- Joins one end of all twelve coils in a servo motor's stator to a common point. It has no lead of its own.
- Pins to connect: twelve, 1 mm diameter, at radius 44.8 mm from the motor's axis, 30° apart. Soldered.
- Pins to avoid: twelve more at the same radius, halfway between.
- Current: 2.1 A rms per coil continuous, 6.3 A for seconds. Neighbouring coils belong to the three phases in turn.
- Lies on a flat insulating shelf between walls at radii 37.5 and 45.7. The pins stand 4 mm above the shelf; three similar conductors and three 0.4 mm papers share that height.
- Cast in resin afterwards, at up to 155 °C.
- 5,000 a year.

Three neighbouring coils carry currents that cancel, so no stretch of the ring carries more than one coil's 2.1 A. A section of 3 × 0.6 mm is then at only 1.2 A/mm². Copper is chosen for soldering and heat, and the part is stamped from strip and tinned.

Four conductors of 0.6 mm and three papers stack to 3.6 mm, which keeps all of them below the 4 mm pin tips.

The ring runs from 78 to 84 mm diameter. Its outer edge thus passes 2.3 mm inside the twelve pins that it must not touch. Twelve forks, 3 mm wide, reach out to the others.

Each fork has an open slot of 1.1 mm, not a closed hole. With twelve pins at once, the slots forgive those that stand too far out. They don't forgive a pin that stands more than 0.05 mm too far in, where the slot's closed end meets it. 0.05 mm a side is a gap that solder fills.

The part in build123d (millimetres):

```python
"""Star ring."""

from functools import cache
from build123d import *

TEETH = 12
PIN_D = 1
PIN_AT = 44.8
BUS_ID, BUS_OD, BUS_T, FORK_W, FORK_OUT, SOLDER_GAP = 78, 84, 0.6, 3, 45.4, 0.05


def bus_ring(forks):
    """A flat ring whose forks stand on the terminal pins."""
    with BuildSketch() as sketch:
        Circle(BUS_OD / 2)
        with PolarLocations(FORK_OUT - FORK_W, forks):
            RectangleRounded(2 * FORK_W, FORK_W, 0.4)
        Circle(BUS_ID / 2, mode=Mode.SUBTRACT)
        with PolarLocations(PIN_AT + 1, forks):
            SlotCenterToCenter(2, PIN_D + 2 * SOLDER_GAP, mode=Mode.SUBTRACT)
    return sketch.sketch


@cache
def make_star_ring():
    """Joins the finishes of all twelve coils."""
    with BuildPart() as part:
        extrude(bus_ring(TEETH), amount=BUS_T)
    return part.part


result = make_star_ring()
```
